Four finger drives stand in a row at the top of a robot hand's palm. This cover closes them from behind. When the power fails, someone takes it off to reach a release slot in the top of each drive, so it must come away quickly and alone.

Datum: X across the palm, Y toward the back of the hand, Z up from the wrist face, in mm.

- Drives: centred at X −30, −7, 12.5 and 32, each 12.8 wide, up to Z 134.9 and back to Y 17.2. Seen from above their backs are half round, radius 6.4; above Z 130.7 they lean in, to Y 15.2 at the top.
- Fingers: their backs swing as far as Y 10.0 in front of the cover.
- Back shell below: its edge runs from Y 9.8, Z 119 down to Y 15, Z 113.5, then straight back. Its skin there is 82 wide and stands at Y 22.8.
- Frame: two M2 threaded bosses at X −18.5 and 22.25, Z 116.8, ending at Y 15.5.
- Indoor use, knocks from handling; 2,000 a year.

Nothing loads this cover except knocks, so I mould it in PC-ABS with a 1.3 mm wall and a 1.1 mm roof. One piece spans all four drives, and two M2 screws from the back hold it. Those two screws are all that stands between a person and the release slots.

The roof's inside lies at Z 135.4, half a millimetre above the drives, and its outside at 136.5 along the front edge. That edge stays at least 0.4 mm behind the fingers' backs at their furthest. The skin carries on from the shell below and leans in toward the top, with a seam of 0.15 mm between them.

Each screw sits in a deep well that reaches forward to the frame's boss, so the head is sunk and the clamping goes straight into the frame, not through the skin. The mould parts along the seam.

The model, in CadQuery:

```python
"""Knuckle cover."""

import math
import cadquery as cq

DRAFT = 1.2  # degrees, on the roof; the skin's sides, the wells and their bosses have half as much again
SEAM = 0.15  # between neighbouring covers
CLEAR = {1.6: 1.8, 2: 2.4, 2.5: 2.9}  # clearance holes
HEAD = {1.6: 3, 2: 3.8}  # cap screw heads
PARTING, SHELL_WALL = 3, 1.3
PALM_ROWS = [
    (33, -23, 22, -23, 22.5, (2, 2)),
    (38, -30, 27, -23, 22.5, (2.3, 2.3)),
    (44, -36, 32, -22.5, 22.5, (2.7, 2.7)),
    (51, -40, 36, -22, 23, (3.1, 3.1)),
    (59, -41, 38.5, -21, 23, (3.5, 3.7)),
    (69, -41, 40.5, -18.5, 23, (4, 4.6)),
    (78, -41, 41, -15.4, 23, (4.2, 4.7)),
    (84, -41, 41, -17.2, 23, (4.2, 4.8)),
    (97, -41, 41, -16, 23, (4.2, 5.6)),
    (110, -41, 41, -15, 23, (4.2, 6)),
    (116, -41, 41, -13, 22.8, (4.2, 6)),
    (121, -41, 41, -10.5, 22.3, (4.2, 6)),
]
KNUCKLE_ROWS = [
    (126, -39.8, 41, -10, 21.5, (4.8, 6)),
    (131, -39.1, 41, -10, 20.4, (6.2, 6)),
    (134.5, -38.9, 40.9, -10, 19, (7.6, 6)),
    (137, -38.4, 40.4, -10, 17, (8, 6)),
]
KNUCKLE_SEAM = [(10.4, 140), (9.8, 119), (15, 113.5), (26, 113), (26, 140)]
KNUCKLE_ROOF = (135.4, 136.5)  # inside and outside, at its open edge
WELL_FLOOR = 1.6
SPAR_X = (-18.5, 22.25)
KNUCKLE_SCREWS = (116.8, 15.5)
LEAN = math.tan(math.radians(DRAFT))


def post(x, z, y_end, y_root, d):
    """A round boss or core pin along y, d across at its free end."""
    length = y_root - y_end
    return cq.Workplane(obj=cq.Solid.makeCone(d / 2, d / 2 + length * LEAN * 1.5, length, cq.Vector(x, y_end, z), cq.Vector(0, 1, 0)))


def section(z, x0, x1, y0, y1, n, mid, steps=16):
    """The outline at height z, above its widest line: x0 to x1 wide at y = mid, up to y1; n: 2 an ellipse, 6 nearly square."""
    x, half, high, power = (x0 + x1) / 2, (x1 - x0) / 2, y1 - mid, n[0]
    lean = min(1.5 * LEAN * high, 0.6 * half)
    turns = [k * math.pi / 400 for k in range(401)]
    rise = [abs(math.sin(t)) ** (2 / power) if 0 < k < 400 else 0 for k, t in enumerate(turns)]
    fine = [(x + (half - lean * r) * math.copysign(abs(math.cos(t)) ** (2 / power), math.cos(t)), mid + high * r) for t, r in zip(turns, rise)]
    run = [0]
    for a, b in zip(fine, fine[1:]):
        run.append(run[-1] + math.dist(a, b))
    points = [fine[0]]
    for k in range(1, steps):
        s = run[-1] * k / steps
        i = sum(r <= s for r in run) - 1
        t = (s - run[i]) / (run[i + 1] - run[i])
        points.append(tuple(a + (b - a) * t for a, b in zip(fine[i], fine[i + 1])))
    points.append(fine[-1])
    ways = [cq.Vector(-lean, way * high, 0).normalized() * (run[-1] / steps) for way in (1, -1)]
    arch = cq.Edge.makeSpline([cq.Vector(*p, z) for p in points], tangents=ways, parameters=list(range(steps + 1)), scale=False)
    base = cq.Edge.makeLine(cq.Vector(x0, mid, z), cq.Vector(x1, mid, z))
    return cq.Wire.assembleEdges([arch, base])


def even(rows, count):
    """Rows at even steps, on curves that pass through the given ones and never overshoot them."""
    flat = [(*r[:5], *r[5], r[6]) for r in rows]
    steps = [math.hypot(b[0] - a[0], max(abs(v - u) for u, v in zip(a[1:5], b[1:5]))) for a, b in zip(flat, flat[1:])]
    rates = [[(v - u) / h for u, v in zip(a, b)] for a, b, h in zip(flat, flat[1:], steps)]
    slopes = [rates[0], *([2 * p * q / (p + q) if p * q > 0 else 0 for p, q in zip(a, b)] for a, b in zip(rates, rates[1:])), rates[-1]]
    out = []
    for i in range(count):
        s, k = i * sum(steps) / (count - 1), 0
        while k < len(steps) - 1 and s > steps[k]:
            s, k = s - steps[k], k + 1
        t, h = s / steps[k], steps[k]
        r = [(1 + 2 * t) * (1 - t) ** 2 * a + t * (1 - t) ** 2 * h * p + t * t * (3 - 2 * t) * b + t * t * (t - 1) * h * q for a, b, p, q in zip(flat[k], flat[k + 1], slopes[k], slopes[k + 1])]
        out.append((*r[:5], (r[5], r[6]), r[7]))
    return out


def within(rows, wall):
    """The rows of the room inside a wall."""
    near = [(rows[max(k - 1, 0)], rows[min(k + 1, len(rows) - 1)]) for k in range(len(rows))]
    return [(r[0], *(r[i] + wall * math.hypot(1, (b[i] - a[i]) / (b[0] - a[0])) * (1 if i % 2 else -1) for i in range(1, 5)), *r[5:]) for r, (a, b) in zip(rows, near)]


def knuckle_skin(wall):
    """A smooth solid through even rows, above their widest line."""
    rows = within([(*row, PARTING - bool(wall)) for row in PALM_ROWS[-3:] + KNUCKLE_ROWS], wall)
    return cq.Workplane(obj=cq.Solid.makeLoft([section(*r) for r in even(rows, 16)]))


def knuckle_zone():
    return cq.Workplane("YZ").polyline(KNUCKLE_SEAM).close().offset2D(-SEAM, "intersection").extrude(50, both=True)


def knuckle_roof(z):
    return cq.Workplane("YZ").polyline([(9, z), (26, z - 17 * LEAN), (26, 140), (9, 140)]).close().extrude(50, both=True)


def knuckle_screws():
    return [(x, *KNUCKLE_SCREWS) for x in SPAR_X]


def knuckle_cover_body():
    body = knuckle_skin(0).intersect(knuckle_zone()).cut(knuckle_roof(KNUCKLE_ROOF[1]))
    for x, z, y in knuckle_screws():
        body = body.cut(post(x, z, y + WELL_FLOOR, 25, HEAD[2] + 0.3))
        body = body.cut(post(x, z, y, y + 2, CLEAR[2]))
    return body


def knuckle_room():
    room = knuckle_skin(SHELL_WALL).cut(knuckle_roof(KNUCKLE_ROOF[0]))
    for x, z, y in knuckle_screws():
        room = room.cut(post(x, z, y, 25, HEAD[2] + 2.2))
    return room


result = knuckle_cover_body().cut(knuckle_room())
```
